Each of the three levelling screws under a surveying instrument runs in a brass bush. The bush's lower end is slit and conical; your part closes it to take the play out of the thread, when new and again after wear.

Measured upward from the bush's lower end, the cone grows from 9.4 mm at 0 to 10 mm at 3 mm. An M11 x 0.75 outer thread runs from 4 to 8 mm, and a 15 mm collar begins at 9.5 mm. A plastic sleeve with a bore of 13.8 mm turns round the whole at some settings and must not be touched.

The only access is a slot in the body beside it, from 2.5 to 5.5 mm up and 3 mm high. Its inner mouth is 6 mm wide and lies 8.5 mm from the bush's axis. The setting must be fine, a few hundredths of a millimetre at a time. It works outdoors. 3,000 a year.

The job is a small, repeatable squeeze on a slit cone, set through a 3 mm slot. A nut with a matching cone does it. I turn it from stainless 303, which withstands the weather and does not gall on the brass bush. Cone and thread are bored in one chucking, so the squeeze is even all round.

The cone opens by 0.6 mm over 3 mm, so a full turn of 0.75 mm closes the bush by 0.15 mm on its diameter. Six holes round the nut, 60 degrees or 0.025 mm apart, are too few for the slot: a 1.5 mm bar swings only 29 degrees in its mouth, so the next hole never comes within reach. I therefore drill fifteen, 24 degrees or 0.01 mm apart; they leave 0.8 mm of metal between them at the bore.

The holes are 1.5 mm across, for a tommy bar, and stand 4 mm up, in the middle of the slot. They go through the 1.1 mm wall. The outside is 13.2 mm, which leaves 0.3 mm a side in the sleeve. At 8 mm long, the nut stops 1.5 mm short of the collar and can still be tightened.

The model, in CadQuery:

```python
"""Play nut. The bush's lower end, from which the brief measures, lies at z = 36."""

import cadquery as cq

BUSH_Z = 36
COLLET_D = (9.4, 10)
COLLET_L = 3
PLAY_THREAD_D = 11
PLAY_NUT_D = 13.2
PLAY_NUT_TOP = 44
WINDOW_Z = 38.5
WINDOW_H = 3

PLAY_NUT_HOLES = 15  # a bar swings 29 degrees
HOLE_D = 1.5
HOLE_DEPTH = 2.3
EDGE = 0.2

COLLET_TOP = BUSH_Z + COLLET_L

foot, neck = COLLET_D
outer_r, thread_r = PLAY_NUT_D / 2, PLAY_THREAD_D / 2

blank = (
    cq.Workplane("XZ")
    .polyline([
        (foot / 2 + EDGE, BUSH_Z),
        (outer_r - EDGE, BUSH_Z),
        (outer_r, BUSH_Z + EDGE),
        (outer_r, PLAY_NUT_TOP - EDGE),
        (outer_r - EDGE, PLAY_NUT_TOP),
        (thread_r + EDGE, PLAY_NUT_TOP),
        (thread_r, PLAY_NUT_TOP - EDGE),
        (thread_r, COLLET_TOP),
        (foot / 2, COLLET_TOP),
        (foot / 2, BUSH_Z + EDGE),
    ])
    .close()
    .revolve(360, (0, 0), (0, 1))
)

collet_seat = (
    cq.Workplane("XZ")
    .polyline([(0, BUSH_Z), (foot / 2, BUSH_Z), (neck / 2, COLLET_TOP), (0, COLLET_TOP)])
    .close()
    .revolve(360, (0, 0), (0, 1))
)

drill = cq.Solid.makeCylinder(HOLE_D / 2, HOLE_DEPTH + 0.4, cq.Vector(0.4, 0, 0), cq.Vector(-1, 0, 0))
holes = (
    cq.Workplane("XY", origin=(0, 0, WINDOW_Z + WINDOW_H / 2))
    .polarArray(outer_r, 0, 360, PLAY_NUT_HOLES)
    .eachpoint(lambda loc: drill.moved(loc), useLocalCoordinates=True)
)

result = blank.cut(collet_seat).cut(holes)
```
